We need the lower half of a small worm gearbox that turns a desk's lead screw. It stands on a steel floor (z = 0) around the vertical screw (x = y = 0). The upper half closes it at z = 20.

- A ball bearing, 22 × 7, sits on the floor round the screw and needs side support and a stop above.
- Wheel: 40.1 across, z 14 to 26, with a 13 mm hub down to z = 11.
- Worm: along x at y 26.8, z 20, 18.5 across. Its far end runs in a 9 mm bush with its flange at x = −26.4.
- Motor: face at x = 35, pilot 19 across and 2.5 long. Two M3 screws lie 15.65 to each side of the worm's axis, the one nearer the vertical screw 3.3 above it, the other 3.3 below. The worm comes fixed to the motor.
- Four M3 screws run from the upper half to the floor at x ±21, y −16 and 13.
- Room: x from −32, y ±47. At x = −10, z = 23 an M6 nut, 11 across, and its screw stand in from each side, as far as y ±41.8.

The worm pushes along its axis with up to 155 N. Greased for life. 6,000 a year.

Seats, bosses and a motor mount in one piece suggest moulding. PA6 with 30% glass is stiff enough to hold the gears in mesh and stands the grease. The case is 64 × 64 with 2.5 mm walls.

The motor needs its full pilot and both screws in one part, or the split would let it tilt. So a flange, 39 wide and 26 high, stands 13 above the split. Its 19.25 hole centres the pilot and lets the 18.5 worm pass through. This hole and the two screw holes lie across the mould's pull, so they are drilled afterwards. Nor can the motor's seat be left as moulded: the draft of 0.6° lets its face fall back 0.14 from the split to the flange's top and bottom, and the motor would rock on the ridge between. So the flange is moulded with 0.5 more on the motor's side, and milled flat at x = 35 in the same clamping as the holes. That leaves 0.36 to mill at its top and bottom, enough for the moulding's own error.

The bearing drops into a 22.02 seat from below. A ledge with an 18 mm bore stops it above, and the floor shuts it in. Ribs tie the seat to the four screw bosses, which are 7 across.

A lip 1.5 high locates the upper half. It is left out along the worm.

CAD program (CadQuery, mm):

```python
"""Gear case."""

from math import asin, atan2, cos, degrees, hypot, radians
import cadquery as cq

M3_CLEAR = 3.4
BEARING_D = 22
BEARING_W = 7
BEARING_LEDGE = 18
MODULE = 1.25
TEETH = 30
WORM_PD = 16
HELIX = degrees(asin(MODULE / WORM_PD))
WHEEL_PD = MODULE * TEETH / cos(radians(HELIX))
WORM_Y, WORM_Z = (WHEEL_PD + WORM_PD) / 2, 20
WORM_AT = cq.Plane(origin=(0, WORM_Y, WORM_Z), xDir=(0, 0, -1), normal=(1, 0, 0))
CASE = (64, 64)
CASE_AT = (3, 7.5)
CASE_R = 4
CASE_WALL = 2.5
CASE_BOSS = 7
CASE_LIP = 1.5
CASE_BOLTS = [(x, y) for x in (-21, 21) for y in (-16, 13)]
BUSH_D = 9
MOTOR_PILOT = 19
MOTOR_PCD = 32
MOTOR_FLANGE = (39, 26)
MOTOR_STOCK = 0.5  # more on the flange's motor side, to be milled off
CASE_BACK, MOTOR_FACE = CASE_AT[0] - CASE[0] / 2, CASE_AT[0] + CASE[0] / 2


def grown(size, by):
    return size[0] + by, size[1] + by


def drafted(size, r, z0, z1, draft=0.6):
    """A block with round corners that narrows from z0 toward z1."""
    profile = cq.Sketch().rect(*size).vertices().fillet(r)
    plane = cq.Plane(origin=(0, 0, z0), xDir=(1, 0, 0), normal=(0, 0, z1 - z0))
    return cq.Workplane(plane).placeSketch(profile).extrude(abs(z1 - z0), taper=draft)


def post(d, z0, z1, draft=0.6):
    """A round boss or cored hole that narrows from z0 toward z1."""
    plane = cq.Plane(origin=(0, 0, z0), xDir=(1, 0, 0), normal=(0, 0, z1 - z0))
    return cq.Workplane(plane).circle(d / 2).extrude(abs(z1 - z0), taper=draft)


def gear_shell(far):
    """Outside of one half of the gear case, from the worm's plane to z = far."""
    return drafted(CASE, CASE_R, WORM_Z, far).translate((*CASE_AT, 0))


def rebate(play=0):
    """Inner half of the rim, where the case's lip locates the cover."""
    return drafted(
        grown(CASE, play - CASE_WALL), CASE_R - CASE_WALL / 2, WORM_Z, WORM_Z + CASE_LIP + 2 * play
    ).translate((*CASE_AT, 0))


def worm_lane():
    """The lip is left out along the worm and the motor's screws."""
    return drafted((CASE[0] + 2, 30), 0.5, WORM_Z, WORM_Z + 2 * CASE_LIP, 0).translate((CASE_AT[0], WORM_Y - 6, 0))


def gear_half(far, floor):
    """One half of the gear case, hollow as far as its floor, with bosses and a saddle for the bush."""
    cavity = drafted(grown(CASE, -2 * CASE_WALL), CASE_R - CASE_WALL, WORM_Z, floor)
    half = gear_shell(far).cut(cavity.translate((*CASE_AT, 0)))
    for x, y in CASE_BOLTS:
        half = half.union(post(CASE_BOSS, floor, WORM_Z).translate((x, y, 0)))
    bush = cq.Workplane(WORM_AT).workplane(offset=CASE_BACK).circle(BUSH_D / 2).extrude(2 * CASE_WALL, both=True)
    return half.cut(bush)


def gear_case_blank():
    lip_bore = drafted(grown(CASE, -2 * CASE_WALL), CASE_R - CASE_WALL, WORM_Z, WORM_Z + CASE_LIP, 0)
    underside = drafted(grown(CASE, -2 * CASE_WALL - 0.4), CASE_R - CASE_WALL, 0, BEARING_W)
    case = (
        gear_half(0, BEARING_W + CASE_WALL)
        .union(rebate().cut(worm_lane()))
        .cut(lip_bore.translate((*CASE_AT, 0)))
        .cut(underside.translate((*CASE_AT, 0)))
        .union(post(BEARING_D + 2 * CASE_WALL, BEARING_W, 0))
    )
    for x, y in CASE_BOLTS:  # ribs tie the bearing's seat to the screws
        span = hypot(x, y) - BEARING_D / 2
        rib = drafted((span - 1, 2), 0.5, BEARING_W, 0).translate(((BEARING_D + span) / 2, 0, 0))
        case = case.union(rib.rotate((0, 0, 0), (0, 0, 1), degrees(atan2(y, x))))
    for x, y in CASE_BOLTS:
        case = case.union(post(CASE_BOSS, BEARING_W, 0).translate((x, y, 0)))
        case = case.cut(post(M3_CLEAR + 0.4, WORM_Z, 0).translate((x, y, 0)))
    # the bearing is shut in between the ledge and the steel floor
    case = case.cut(cq.Workplane("XY").circle(BEARING_D / 2 + 0.01).extrude(BEARING_W))
    case = case.cut(cq.Workplane("XY").circle(BEARING_LEDGE / 2).extrude(WORM_Z))
    for s in (-1, 1):
        flange = drafted((CASE_WALL + MOTOR_STOCK, MOTOR_FLANGE[0]), 0.4, WORM_Z, WORM_Z + s * MOTOR_FLANGE[1] / 2)
        case = case.union(flange.translate((MOTOR_FACE + (MOTOR_STOCK - CASE_WALL) / 2, WORM_Y, 0)))
    return case


motor_face = cq.Workplane(WORM_AT).workplane(offset=MOTOR_FACE)
pilot = motor_face.circle((MOTOR_PILOT + 0.25) / 2).extrude(CASE_WALL + 0.5, both=True)
screws = (
    motor_face.polarArray(MOTOR_PCD / 2, 78, 360, 2)
    .circle(M3_CLEAR / 2)
    .extrude(CASE_WALL + 0.5, both=True)
)

# the draft would let the motor rock, so its seat is milled flat
milling = motor_face.rect(MOTOR_FLANGE[1] + 2, MOTOR_FLANGE[0] + 2).extrude(2 * MOTOR_STOCK)

result = gear_case_blank().cut(milling).cut(pilot).cut(screws)
```
